- Job: the upright swivel between a toy vehicle's support arm and the gun pod above it.
- Arm and pod are each 7.8 mm thick there, with their mid-planes 16 mm apart on one axis.
- Each has a 4.9 mm hole with counterbores 6.2 x 0.8 mm at both ends.
- The pod is turned by hand and must stay at any angle. It weighs up to 40 g, its centre of mass lies within 10 mm of the axis, and the toy may tilt 17 degrees.
- A soft PVC tube, 3.2 mm thick and bent to a radius of about 11.5 mm, runs from the toy's deck to the pod's rear, which it enters 36 mm from the axis. It lets the pod turn about 5 degrees inward and 30 outward.
- It goes together by hand, and must not pull apart when the toy (5.4 N) is lifted by the pod.
- Nothing may stand out above the pod's hole or below the arm's.
- 100,000 a year, for indoor use.

The tilted pod turns the joint with only 0.39 N x sin 17 x 10 mm = 1.1 N mm, so friction can hold the weight, and no click stop is needed for that. The bent tube comes on top: with about 10 N/mm² for soft PVC it can add some 10 x 5 mm⁴ / 11.5 mm = 4 N mm while it is new. It can also push the pod's rear sideways with some 10 x 5 / 11.5² = 0.38 N, which at 36 mm makes another 14 N mm. With the weight that is up to about 19 N mm.

A leg is 5.4 mm long up to where it rubs, has a second moment of area of 0.8 mm⁴ and is bent by 0.13 mm, so it presses with about 3 x 2700 x 0.8 x 0.13 / 5.4³ = 5 N. At a friction of 0.2 the two legs of one end hold 2 x 5 N x 0.2 x 2.45 mm = 5 N mm. That is enough for the weight, but not for a new PVC tube at its worst: the pod may then swing back. So the tube must be softer; of a TPE with about 1 N/mm² it adds only 2 N mm. Legs and tube both slacken in time, so the last word is the test's.

The gap between arm and pod is 8.2 mm. A spacer 7.4 mm in diameter and 7.8 mm long fills it. From each end a 6 mm collar enters the counterbore, and a split snap pin fills the hole. The piece is 23.8 mm long.

The holding friction comes from the legs. They stand 0.13 mm beyond the hole's radius, but only over the last 0.4 mm before the lip, where they bend most easily. Acetal springs back and slides evenly. A 3.2 mm bore right through keeps the legs thin enough to bend and the spacer from being a solid lump.

The halves of the injection mould form the slots and two slides the bore. Holding torque, with the tube fitted, and pull-off force are to be tested.

CAD program (FreeCAD, mm):

```python
"""Pod pivot. A spacer of one module, with a pivot pin at each end. It is drawn lying along x, with the origin in the spacer's middle; in the toy +x points up."""

import FreeCAD as App
import Part
from FreeCAD import Vector

U = 8  # hole pitch
THICK = 7.8  # a piece of one module, along its holes
WIDE = 7.4  # a beam, across its holes
HOLE = 4.9
CBORE_DEEP = 0.8
GRIP, PLAY = 0.06, 0.06  # a tight and a sliding fit; the kit's moulds are tuned to 0.02
PIN, PLUG, PIN_BORE, PIN_COLLAR = HOLE - PLAY, HOLE + GRIP, 3.2, 6
PIN_BARB = 0.2  # lip of the first module, over the hole, before any spring is added; a plain nylon pin without spring goes in with about 15 N and comes out with about 20
PIN_SLOT, PIN_ROOT = 1.4, 1.5  # the slot's width, and how far from the shank's z = 0 it ends
PIVOT_SPRING = 0.1
X = Vector(1, 0, 0)
Y = Vector(0, 1, 0)
Z = Vector(0, 0, 1)


def slot_face(length, width):
    """A slot with round ends in the xy plane, long along y and centred on the origin."""
    r = width / 2
    h = length / 2 - r
    a, b, c, d = Vector(r, -h, 0), Vector(r, h, 0), Vector(-r, h, 0), Vector(-r, -h, 0)
    return Part.Face(Part.Wire([
        Part.LineSegment(a, b).toShape(),
        Part.Arc(b, Vector(0, h + r, 0), c).toShape(),
        Part.LineSegment(c, d).toShape(),
        Part.Arc(d, Vector(0, -h - r, 0), a).toShape(),
    ]))


def pin_shank(spring):
    """One side of a pin, from z = 0 up: two legs that rub in the hole, with a snap lip at the end of the module, ramped both ways. With spring, they are pressed further in, but only near their tips."""
    r, band, end, rubs = PIN / 2, PLUG / 2 + spring, U - 0.1, 0.4
    lip, catch = HOLE / 2 + PIN_BARB + spring, end - CBORE_DEEP
    points = [(0, 0), (r, 0), (r, catch - rubs - 0.6), (band, catch - rubs), (band, catch), (lip + 0.02, catch + 0.25), (lip + 0.02, catch + 0.3),
              (r - 0.1, end), (0, end), (0, 0)]
    profile = Part.Face(Part.makePolygon([Vector(x, 0, z) for x, z in points]))
    shank = profile.revolve(Vector(0, 0, 0), Z, 360)

    # the lip runs out toward the slot, so that it passes the hole when the legs close
    shank = shank.common(slot_face(2 * lip, HOLE - 0.02).extrude(Z * end))

    slot = slot_face(2 * (end - PIN_ROOT), PIN_SLOT)
    slot.Placement = App.Placement(Vector(-PIN_COLLAR, 0, end), App.Rotation(Vector(1, 1, 1), 120))
    return shank.cut(slot.extrude(X * (2 * PIN_COLLAR)))


def cylinder(radius, length):
    """A cylinder along x, centred on the origin."""
    return Part.makeCylinder(radius, length, Vector(-length / 2, 0, 0), X)


shank = pin_shank(PIVOT_SPRING)
pins = [shank.transformed(App.Placement(Vector(side * U / 2, 0, 0), App.Rotation(Y, side * 90)).toMatrix()) for side in (-1, 1)]

part = cylinder(WIDE / 2, THICK)
part = part.multiFuse([cylinder(PIN_COLLAR / 2, U + 2 * CBORE_DEEP)] + pins)
part = part.cut(cylinder(PIN_BORE / 2, 4 * U))

result = part.removeSplitter()
Part.show(result)
```
